Under a robot's lid, a servo turns the camera head through a pinion and a large gear. This part hangs the servo from the pan bearing's housing. Positions are from the pan axis.

- Housing: flat underside, 46 mm across, with four M4 threads at 18.5 mm radius, on the diagonals.
- A bush flange, 24 mm across and 2 mm thick, stands out of that underside.
- The gear's upper face turns 5 mm below the underside; the gear is 57.4 mm across.
- Servo screws, M3, at (30, -34), (40, -34), (30, 14) and (40, 14) mm. Its lugs lie 22 mm below the underside and have 3.4 mm holes.
- The gears' centre distance of 35 mm has to stay true at servo stall, 1.1 N m on a pinion of 7 mm pitch radius.
- Inside the sealed hull; 30 a year.

Height is scarce: 5 mm between housing and gear must hold the plate and its screw heads. A 2 mm sheet with M4 button heads of 2.2 mm leaves 0.8 mm. The sheet is also as thick as the bush's flange, which lies in a 24.4 mm hole and ends flush.

At stall the teeth push with 1.1 N m / 7 mm = 157 N, only about 5 mm below the plate, so 5052 sheet is stiff enough. The servo hangs on four 22 mm standoffs pressed into 4.2 mm holes.

All holes are laser-cut in one go, so their spacing is true. The plate can still shift by 0.2 mm around the flange, so it is centred there and screwed tight before the gear goes on, which then hides its four screws. The gears' mesh is set last, at the servo: the 3.4 mm holes in its lugs let it shift by 0.2 mm on its M3 screws, which are tightened from below.

The outline is a plain rectangle of 70 × 64 mm with 5 mm corners. It is shifted toward the servo, so that it covers the housing on one side and ends 7 mm beyond the standoffs' centres on the other.

The model, in build123d:

```python
"""Pan plate. Hangs the pan servo beside its gear.

z points up from the plate's lower face; the housing's underside lies on z = 2.
"""

from math import cos, radians, sin
from build123d import *

CUT = Mode.SUBTRACT
CLEARANCE = {3: 3.4, 4: 4.5, 5: 5.5, 6: 6.6, 8: 9}  # ISO 273
STANDOFF_HOLE = {3: 4.2, 4: 7.1}


def polar(radius, angle):
    return radius * cos(radians(angle)), radius * sin(radians(angle))


def ring(radius, count, first=0):
    return [polar(radius, first + 360 * k / count) for k in range(count)]


def grid(dx, dy, x=0, y=0):
    return [(x + i * dx / 2, y + j * dy / 2) for i in (-1, 1) for j in (-1, 1)]


THIN_T = 2
MODULE = 0.7
GEAR_TEETH = 80
PINION_TEETH = 20
GEAR_CENTRES = MODULE * (GEAR_TEETH + PINION_TEETH) / 2
SERVO_HOLES = grid(48, 10, 10)
PAN_BUSH = dict(bore=16, outside=20, length=8, flange=24, flange_t=2, press=0.06)
PIVOT_SCREWS = ring(18.5, 4, 45)
PAN_PLATE_AT, PAN_PLATE_SIZE, PAN_PLATE_CORNER = (12, -9), (70, 64), 5  # from the pan axis
PAN_SERVO_HOLES = [(GEAR_CENTRES + v, -u) for u, v in SERVO_HOLES]

with BuildPart() as plate:
    with BuildSketch():
        with Locations(PAN_PLATE_AT):
            RectangleRounded(*PAN_PLATE_SIZE, PAN_PLATE_CORNER)
        Circle(PAN_BUSH["flange"] / 2 + 0.2, mode=CUT)
        with Locations(*PIVOT_SCREWS):
            Circle(CLEARANCE[4] / 2, mode=CUT)
        with Locations(*PAN_SERVO_HOLES):
            Circle(STANDOFF_HOLE[3] / 2, mode=CUT)
    extrude(amount=THIN_T)

result = plate.part
```
